Rain and splash must stay out of the battery box on a small test boat. The joint between box and lid needs a seal that survives many openings, as the battery is changed often. Measure from the middle of the box.

- Box rim: 108 × 148 mm outside, corner radius 6 mm, wall 2 mm.
- Six screw posts, 9 mm across, stand inside the wall at x = ±48.5, y = 0 and ±68.5. Their tops are level with the rim.
- The lid has a boss of 6 mm diameter over each post. Each boss is 2 mm long and stops on its post, so the gap all round is 2 mm.
- An M3 screw passes through each boss. Its hole is open to the rain above.
- The printed rim is slightly uneven, and the screws should need little force.
- Five a year.

A low closing force on an uneven printed rim asks for a soft, closed-cell sponge. I cut the gasket in one piece from 3 mm EPDM sheet with a laser, so there is no joint to leak and no tool to pay for.

The lid's bosses fix the gap at 2 mm, so the sponge is squeezed by a third every time, however hard the screws are turned.

The frame follows the rim's outside, 108 × 148 mm with 6 mm corners, and is 4 mm wide. It covers the 2 mm wall and leaves 2 mm inside it, so it still seals if it is laid a little askew.

Water can also run down the screws. Round each boss the gasket therefore widens to a ring of 10.4 mm outside and 6.4 mm inside. The ring clears the boss by 0.2 mm all round and presses on the post's top. It also keeps the gasket in place while the lid is put on.

The part in OpenSCAD (millimetres):

```openscad
// Lid gasket.

$fn = 96;

SIDES = [1, -1];  // starboard, port
BOX_W = 108;
BOX_L = 148;
BOX_R = 6;
GASKET_T = 3;
GASKET_W = 4;
STOP_D = 6;
POST_INSET = 5.5;

function mirrored(points) = [for (p = points, side = SIDES) [side * p.x, p.y]];

POST_GRID = [BOX_W - 2 * POST_INSET, BOX_L - 2 * POST_INSET];
POSTS = mirrored([for (row = [1, 0, -1]) [POST_GRID.x / 2, row * POST_GRID.y / 2]]);

module rounded_rectangle(w, l, r) {
    offset(r = r)
        square([w - 2 * r, l - 2 * r], center = true);
}

module at_posts() {
    for (p = POSTS)
        translate(p)
            children();
}

module gasket() {
    linear_extrude(GASKET_T)
        difference() {
            union() {
                difference() {
                    rounded_rectangle(BOX_W, BOX_L, BOX_R);
                    square([BOX_W - 2 * GASKET_W, BOX_L - 2 * GASKET_W], center = true);
                }
                at_posts() circle(r = STOP_D / 2 + 2.2);
            }
            at_posts() circle(r = STOP_D / 2 + 0.2);
        }
}

gasket();
```
